This bar crosses a lounger and locks its reclining back by dropping into notches at both sides. From the centre plane outward, each side has a prop arm from 249.9 to 267.9 mm with a 20.1 mm bore to glue the bar into, a notched rack from 275 to 295 mm whose notches have a 10 mm radius, and then the side rail, which the bar must not rub. Each rack pushes back with up to 0.96 kN. Between the arms a batten passes 17 mm from the bar's axis when the back is flat; the bar is used outdoors, and 5,000 are needed a year.

The bores and notches call for 20 mm round ends, and turned rod gives these cheaply. I use acacia rod 25 mm in diameter and turn a 20 mm tenon on each end. The shoulders are 499.8 mm apart, so they set the arms' spacing when the prop is glued.

Each tenon passes through its arm and lies on the rack. The bar is 585 mm long, which leaves 2.5 mm to each rail, and 1 mm chamfers ease the ends.

The load acts at the middle of the contact, about 15 mm outside the arm: 960 × 15.4 / 785 mm³ = 19 MPa in the tenon at the arm's outer face. Within the arm the moment grows to 960 × 24.4 N·mm, and at the shoulder the tenon carries all of it: 960 × 24.4 / 785 mm³ = 30 MPa. This is the bar's weakest place; acacia breaks in bending at about 90 MPa dry and 55 MPa wet, so it holds. Between the arms the 25 mm section carries the same moment at 15 MPa. Its 12.5 mm radius clears the batten by 4.5 mm.

The part in FreeCAD (millimetres):

```python
"""Prop bar. Its round tenons pass through the arms and lie in the racks."""

import FreeCAD as App
import Part
from FreeCAD import Vector

WIDTH = 640
RAIL_T = 25
INSIDE = WIDTH / 2 - RAIL_T
STILE_T = 22
PENNY_T = 1.5
FLOAT = 1  # a side, on the sleeves of backrest and prop
STILE_OUT = INSIDE - PENNY_T - FLOAT
STILE_IN = STILE_OUT - STILE_T
ARM_T = 18
PROP_WASHER_T = 1.6
ARM_OUT = STILE_IN - PROP_WASHER_T - FLOAT
BAR_D, BAR_TENON_D, BAR_CHAMFER = 25, 20, 1
BAR_L, BAR_SHOULDER = 2 * STILE_OUT, ARM_OUT - ARM_T

tenons = Part.makeCylinder(BAR_TENON_D / 2, BAR_L, Vector(0, 0, -BAR_L / 2))
rims = [e for e in tenons.Edges if isinstance(e.Curve, Part.Circle)]
tenons = tenons.makeChamfer(BAR_CHAMFER, rims)
bar = tenons.fuse(
    Part.makeCylinder(BAR_D / 2, 2 * BAR_SHOULDER, Vector(0, 0, -BAR_SHOULDER))
)

result = bar
Part.show(result)
```
